Each corner of an alignment stage ends in a saddle that slides across a carriage and holds the table's swivel bearing. Datum: saddle centre, base top z 0; sliding along y; millimetres.

- Outer rails, 40 × 5.6 × 6: backs at x ±15.5, z 25.5 to 31.5, M3 threads open upward at (±13, ±15), 4 deep. One rail must be pushed sideways for preload.
- Between them the carriage's inner rails pass, tops at z 31.5.
- Bearing: outside diameter 26, z 38.2 to 43.2. The clamp under its inner ring is 18.5 across and reaches down to z 35.7.
- A retaining ring, diameter 35, presses on the outer ring with a 1 mm spigot. Four M2 screws on a 31 circle, on the x and y lines.
- Carriage stop pin: diameter 4 at (0, 7), tip z 34; stops at ±6.7 along y, 335 N.
- Carriage top z 25, table z 50.
- Load 100 N down. 800 a year.

The bearing seat has to stand square to the rails. I mill the channel first and bore the seat from it, in 6061-T6, then anodise with the seat masked: a 0.01 mm layer would narrow the bore by about 0.01 mm, half of its H7 tolerance. The block is 40 mm square and runs from z 26 to 49.5, so it clears carriage and table.

The channel is 31.2 mm wide, with 0.2 mm behind the rail that five M2.5 set screws push. Its roof is relieved 0.5 mm over the passing rails. M3 screws come down through 8 mm of metal into the rails, their heads sunk 10 mm so that they lie below the retaining ring.

The retainer's recess floor is 0.3 mm lower than its spigot needs, so the ring bears on the bearing and not on the block.

Height is tight in the middle. The stop slot's roof is at z 34.4 and the well under the bearing starts at 35.3, which leaves a 0.9 mm web. Two 1.6 mm holes go through the wall opposite the set screws.

The model, in CadQuery:

```python
"""Upper block."""

import cadquery as cq

PITCH = {1.6: 0.35, 2: 0.4, 2.5: 0.45, 3: 0.5, 4: 0.7, 5: 0.8}
CLEAR = {1.6: 1.8, 2: 2.4, 3: 3.4, 4: 4.5, 6: 6.6}
COUNTERBORE = {2: 4.4, 3: 6.2, 4: 8, 6: 11}
RUN_OUT = 2  # pitches of drilled hole under a blind thread
LEAD_IN = 0.3
BLOCK, BLOCK_CHAMFER = 40, 1
UPPER_STOP = 6.7
RAIL_PAIR = 12
RAIL_H = 6
RAIL_HOLE_EDGE = 2.5
RAIL_HOLE_PITCH = 15
RAIL_THREAD = 3
RIB_W = 7
RELIEF = 0.5  # over the rails that pass by
PRELOAD_GAP = 0.2  # behind the rail that the set screws push
UPPER_RAIL_Z = 25.5
TRACK = RIB_W / 2 + RAIL_PAIR / 2
CHANNEL = RIB_W / 2 + RAIL_PAIR
OUTER_LINE = CHANNEL - RAIL_HOLE_EDGE
RAIL_HOLES = (-RAIL_HOLE_PITCH, 0, RAIL_HOLE_PITCH)
UPPER_OUTER_HOLES = [(s * OUTER_LINE, y) for s in (-1, 1) for y in RAIL_HOLES[::2]]
OUTER_GRIP = 8  # upper block under the heads of its rails' screws
STOP_PIN = 4
STOP_SLOT_W = 4.3
UPPER_PIN_REACH = 2
PIN_HEADROOM = 0.4
UPPER_SLOT_DEPTH = UPPER_PIN_REACH + PIN_HEADROOM
UPPER_PIN_AT = (0, 7)  # the carriage's stop pin, at mid-travel
UPPER_Z0, UPPER_Z1 = 26, 49.5
UPPER_PRELOAD, UPPER_PRELOAD_Z = [8.5 * (k - 2) for k in range(5)], 29.3
BACK_HOLES, BACK_HOLE_Z = (-5, 5), 28.5
SWIVEL_D = 26
SWIVEL_W = 5
SWIVEL_Z = 38.2
WELL_D, WELL_Z = 23, 35.3
CLAMP_GAP = 0.3  # left under the retainer, so that it bears on the bearing's outer ring
RECESS_D = 35.6
RETAINER_SPIGOT = 1
RETAINER_PCD = 31
RETAINER_TAP = 5.8
RECESS_Z = SWIVEL_Z + SWIVEL_W + RETAINER_SPIGOT - CLAMP_GAP


def level(z):
    return cq.Workplane("XY", origin=(0, 0, z))


def end_face(x, z, way=1):
    """A face square to x that looks toward way, with its own y upright."""
    return cq.Workplane(cq.Plane(origin=(x, 0, z), xDir=(0, way, 0), normal=(way, 0, 0)))


ceiling = UPPER_RAIL_Z + RAIL_H
block = (
    level(UPPER_Z0)
    .rect(BLOCK, BLOCK)
    .extrude(UPPER_Z1 - UPPER_Z0)
    .edges("|Z")
    .chamfer(BLOCK_CHAMFER)
)

# channel of the cross slide
channel = (
    level(UPPER_RAIL_Z)
    .center(PRELOAD_GAP / 2, 0)
    .box(2 * CHANNEL + PRELOAD_GAP, BLOCK, RAIL_H, centered=(True, True, False))
)
relief = level(ceiling).box(2 * TRACK, BLOCK, RELIEF, centered=(True, True, False))
block = block.cut(channel).cut(relief)
block = (
    block.edges("|Y")
    .edges(cq.selectors.BoxSelector(
        (-CHANNEL - 1, -BLOCK, UPPER_Z0 - 0.1), (CHANNEL + 1, BLOCK, UPPER_Z0 + 0.1)
    ))
    .chamfer(LEAD_IN)
)

# hard stop
stop_slot = (
    level(ceiling + RELIEF)
    .center(*UPPER_PIN_AT)
    .slot2D(STOP_PIN + 2 * UPPER_STOP, STOP_SLOT_W, 90)
    .extrude(UPPER_SLOT_DEPTH)
)
block = block.cut(stop_slot)

# retainer's recess, H7 seat of the swivel bearing and the well under it
bores = (
    cq.Workplane("XZ")
    .polyline([
        (0, WELL_Z),
        (WELL_D / 2, WELL_Z),
        (WELL_D / 2, SWIVEL_Z),
        (SWIVEL_D / 2, SWIVEL_Z),
        (SWIVEL_D / 2, RECESS_Z - LEAD_IN),
        (SWIVEL_D / 2 + LEAD_IN, RECESS_Z),
        (RECESS_D / 2, RECESS_Z),
        (RECESS_D / 2, UPPER_Z1 - LEAD_IN),
        (RECESS_D / 2 + LEAD_IN, UPPER_Z1),
        (0, UPPER_Z1),
    ])
    .close()
    .revolve(360, (0, 0), (0, 1))
)
block = block.cut(bores)

block = (
    block.copyWorkplane(level(UPPER_Z1))
    .pushPoints(UPPER_OUTER_HOLES)
    .cboreHole(
        CLEAR[RAIL_THREAD],
        COUNTERBORE[RAIL_THREAD],
        UPPER_Z1 - ceiling - OUTER_GRIP,
        UPPER_Z1 - ceiling,
    )
)

# blind threads and the drilled holes under them
block = (
    block.copyWorkplane(level(RECESS_Z))
    .polarArray(RETAINER_PCD / 2, 0, 360, 4)
    .cboreHole(2 - PITCH[2], 2, RETAINER_TAP, RETAINER_TAP + RUN_OUT * PITCH[2])
)

block = (
    block.copyWorkplane(end_face(BLOCK / 2, UPPER_PRELOAD_Z))
    .pushPoints([(y, 0) for y in UPPER_PRELOAD])
    .hole(2.5, BLOCK / 2 - CHANNEL)
)
block = (
    block.copyWorkplane(end_face(-BLOCK / 2, BACK_HOLE_Z, -1))
    .pushPoints([(y, 0) for y in BACK_HOLES])
    .hole(1.6, BLOCK / 2 - CHANNEL)
)

result = block
```
